- Closes the front of a robotic mower's shell and takes its knocks against trees and walls.
- Datum: middle plane, ground, foremost point of the skirt.
- Shell surface to continue: it lies 6 mm back at x = 81, 32 mm at x = 162 and 95 mm at x = 225, and leans inward 2 degrees going up.
- Opening in the shell: a band to x = ±207, from the lower edge at 42 mm up to about 90 mm, and a tab in the middle, about 60 mm wide, up to 159 mm.
- Four bosses of the shell face down, each with a 3.3 mm pilot hole: x = ±58, 24 mm back, 83.5 mm high; x = ±176, 67 mm back, 90.5 mm high.
- Impact: 9 kg at 0.38 m/s, stopped in 10 mm by the shell's float: 65 N on average.
- Sun, rain, scuffing. 50,000 a year.

Scuffs land here first, so the bumper is a piece of its own that can be replaced. It is ASA, 3.5 mm thick, shaped like an upturned T to fill the opening with a 0.4 mm gap to the shell. Staggered rows of raised dots, 0.5 mm high, cover the face and take the first scratches.

At 0.65 J per hit the band is in little danger. What matters is how it hangs on the shell. Four lugs reach back under the bosses, each a 3.5 mm tab on two tapering gussets that run into the wall. Screws go up between the gussets through 4.6 mm holes, so none shows from outside. Placing two lugs near the middle and two far out supports the curved band along its length.

The tab stands 73 mm above the band with nothing behind it. Left free, it would bend back about 19 mm when the end of a branch puts 65 N on its top edge, with 35 MPa at its foot against a yield of some 45 MPa for ASA. So its top edge carries a lip, 44 mm wide, 3 mm high and about 2 mm thick, that reaches up in front of the shell. The shell's face above the opening lies 2.7 mm further back than the tab's, which leaves a gap of 0.4 mm behind the lip. Once that closes, the shell takes the push, with some 6 MPa in the lip. A push halfway up the tab then gives about 7 MPa at its foot.

The piece draws forward out of the mould. The lugs point back along that direction and need only slide pins for their upright holes. The gate sits at the lower edge, out of sight.

The part in build123d (millimetres):

```python
"""Front bumper. x = 0 is the middle plane and z = 0 the ground; the front points to -y, and the skirt's foremost point lies at y = -316."""

import math
from functools import cache
from build123d import *

WALL = 3.5
DRAFT = 1
CLEAR = 4.6
SKIRT = ((0, -316, 93), (81, -310, 94), (162, -284, 99), (225, -221, 108), (250, -125, 122), (255, -35, 138), (255, 25, 153), (254, 75, 182),
         (251, 130, 203), (242, 195, 199), (215, 255, 196), (155, 300, 199), (81, 319, 202), (0, 324, 203))  # x, y, height of the crease
SKIRT_FOOT = 42
SKIRT_LEAN = 2
BUMPER = ((207, 30), (205, 66), (186, 94), (160, 92), (80, 87), (33, 86), (27, 159))  # half outline from the front: x, z
BUMPER_LUGS = ((58, -292, 80), (176, -249, 87))
TAB_LIP = (22, 162, -309.6)  # half width, top, and y of its back, 0.4 before the shell's face
BUMPER_DOT, BUMPER_PITCH = (2.2, 0.5), 11  # radius of a dot, its height
UP = Vector(0, 0, 1)
RIGHT = Vector(1, 0, 0)


def tan(degrees):
    return math.tan(math.radians(degrees))


def both(places):
    """Places on the right, and their mirror images on the left."""
    return [(side * x, *rest) for x, *rest in places for side in (1, -1)]


def whole(half):
    """A closed outline from its right half."""
    return [*half, *((-x, y) for x, y in reversed(half) if x)]


def peg(at, d, length, way=UP, draft=DRAFT):
    """A boss or a core pin: d across at its root, narrowing along way."""
    place = Plane(at, z_dir=way)
    return Solid.make_cone(d / 2, d / 2 - length * tan(draft), length, place) if draft else Solid.make_cylinder(d / 2, length, place)


def rod(at, d, length, way=UP):
    return peg(at, d, length, way, 0)


def rounded(corners, z=0, r=0, inset=0):
    """A level outline through corners (anticlockwise), rounded by r and moved inward by inset."""
    points, radii, ends, edges = [Vector(x, y, z) for x, y in corners], r if isinstance(r, (tuple, list)) else [r] * len(corners), [], []
    for before, p, after, radius in zip(points[-1:] + points, points, points[1:] + points[:1], radii):
        a, b = (p - before).normalized(), (after - p).normalized()
        turn = math.atan2(a.cross(b).Z, a.dot(b))
        p += UP.cross(a + b) * (inset / (1 + a.dot(b)))
        radius = max(radius - math.copysign(1, turn) * inset, 0.4) if radius else 0
        run = radius * math.tan(abs(turn) / 2)
        ends.append((p - a * run, p + (b - a).normalized() * (radius / math.cos(turn / 2) - radius), p + b * run))
    for corner, following in zip(ends, ends[1:] + ends[:1]):
        if (corner[0] - corner[2]).length > 1e-6:
            edges.append(Edge.make_three_point_arc(*corner))
        edges.append(Edge.make_line(corner[2], following[0]))
    return Wire(edges)


def tapered(corners, z0, z1, r=0, draft=DRAFT, inset=0):
    """A drafted extrusion: the outline holds at z0 and narrows toward z1."""
    if not draft:
        return Solid.extrude(Face(rounded(corners, z0, r, inset)), UP * (z1 - z0))
    return Solid.make_loft([rounded(corners, z0, r, inset), rounded(corners, z1, r, inset + abs(z1 - z0) * tan(draft))], True)


def oblong(x, y, wide, long):
    return [(x - wide / 2, y - long / 2), (x + wide / 2, y - long / 2), (x + wide / 2, y + long / 2), (x - wide / 2, y + long / 2)]


def block(x, y, wide, long, z0, z1, r=0, draft=DRAFT):
    return tapered(oblong(x, y, wide, long), z0, z1, r, draft)


def sideways(profile, x0=-300, x1=300, r=0):
    """A side view (y, z; anticlockwise) drawn out along x."""
    return Solid.extrude(Plane.YZ.offset(x0) * Face(rounded(profile, 0, r)), RIGHT * (x1 - x0))


def lengthways(profile, y0, y1, r=0, draft=0, inset=0):
    """A front view (x, z; anticlockwise) drawn out along y, narrowing toward y1."""
    return Plane.XZ * tapered(profile, -y0, -y1, r, draft, inset)


def within(body, features):
    """Bosses or holes, cut off where they leave a body."""
    return Compound(features) - (block(0, 0, 900, 900, -200, 400, draft=0) - body)


@cache
def track(half, count=48):
    """A smooth symmetric outline at even steps: each point with its inward direction in plan."""
    points = [Vector(*p) for p in half]
    other = [Vector(-p.X, p.Y, p.Z) for p in reversed(points) if p.X]
    closed = not points[0].X and not points[-1].X
    curve = Edge.make_spline(other + points if points[-1].X else points + other, periodic=closed)
    steps = [k / count for k in range(count + (not closed))]
    return [(curve @ s, UP.cross(curve % s).normalized()) for s in steps]


def spline(points, tangents=None):
    return Edge.make_spline(points, tangents, parameters=[float(k) for k in range(len(points))], scale=False)


def loop(points, spans=6):
    """A closed smooth line through points, in a few spans."""
    count, step = len(points), len(points) // spans
    at = lambda k: points[k % count]
    slope = lambda k: ((at(k + 1) - at(k - 1)) * 8 - (at(k + 2) - at(k - 2))) / 12
    return Wire([spline([at(k + i) for i in range(step + 1)], [slope(k), slope(k + step)]) for k in range(step // 2, count, step)])


def skin(*runs, closed=False):
    """A solid whose faces are lofted through runs of outlines; its first and last outlines are flat, unless it closes on itself."""
    faces = [face for run in runs for face in Shell.make_loft(run, len(run) == 2).faces()]
    solid = Solid(Shell(faces + ([] if closed else [Face(runs[0][0]), Face(runs[-1][-1])])))
    return solid.fix()


def skirt_line(z, depth=0):
    return [Vector(p.X, p.Y, z) + n * ((z - SKIRT_FOOT) * tan(SKIRT_LEAN) + depth) for p, n in track(SKIRT)]


def skirt_body(depth, z0=20, z1=175):
    return skin([loop(skirt_line(z, depth)) for z in (z0, z1)])


def bumper_zone(inset=0):
    """Where the bumper lies in the shell: a band along the skirt, and a tab up the nose."""
    zone = lengthways(whole(BUMPER), -300, -340, [0, 0, 14, 0, 0, 4, 4, 4, 4, 0, 0, 14, 0, 0], 0.6, inset)
    band = lengthways(whole(BUMPER[:-1]), -300, -215, [0, 0, 14, 0, 0, 0, 0, 0, 0, 14, 0, 0], -0.6, inset)
    return zone + band


def tab_lip():
    """Where the tab reaches up in front of the shell, which stops its top edge in a knock."""
    half, top, back = TAB_LIP
    return lengthways(whole([(half, top - 7), (half, top)]), back, -340, (0, 2, 2, 0), 0.6)


def lug(x, y, z, way):
    """A tab with two gussets under a boss of the shell; it grows from a panel that lies along way"""
    root, tip = y + way * 45, y - way * 6
    channel = [(x + dx, z + dz) for dx, dz in whole([(5, 0), (5, -40), (7, -40), (7, WALL)])]
    slope = sideways([(tip, z - 0.5), (root, z - 36), (root, z + 6), (tip, z + 6)][::way])
    return (lengthways(channel, root, tip, 0, 0.5, -45 * tan(0.5)) & slope) - lug_hole(x, y, z)


def lug_hole(x, y, z, length=6):
    return rod((x, y, z - 1), CLEAR, length)


def bumper_dots():
    """Rows of raised dots on the bumper's face."""
    dots, (end, _), (tab, top) = [], BUMPER[1], BUMPER[-1]
    for row, z in enumerate(range(SKIRT_FOOT + 7, top - 4, BUMPER_PITCH)):
        for p, n in track(SKIRT, 306)[row % 2::2]:
            if p.Y < 0 and abs(p.X) < (end - 18 if z < BUMPER[-2][1] - 3 else tab - 4):
                centre = Vector(p.X, p.Y, z) + n * ((z - SKIRT_FOOT) * tan(SKIRT_LEAN) + BUMPER_DOT[0] - BUMPER_DOT[1])
                dots.append(Solid.make_sphere(BUMPER_DOT[0], Plane(centre, x_dir=n)))
    return dots


with BuildPart() as bumper:
    add(skirt_body(0, SKIRT_FOOT) & (bumper_zone() + tab_lip()))
    add(bumper_dots())
    add(skirt_body(WALL), mode=Mode.SUBTRACT)
    add(within(skirt_body(WALL / 2), [lug(x, y, z, -1) for x, y, z in both(BUMPER_LUGS)]))

result = bumper.part
```
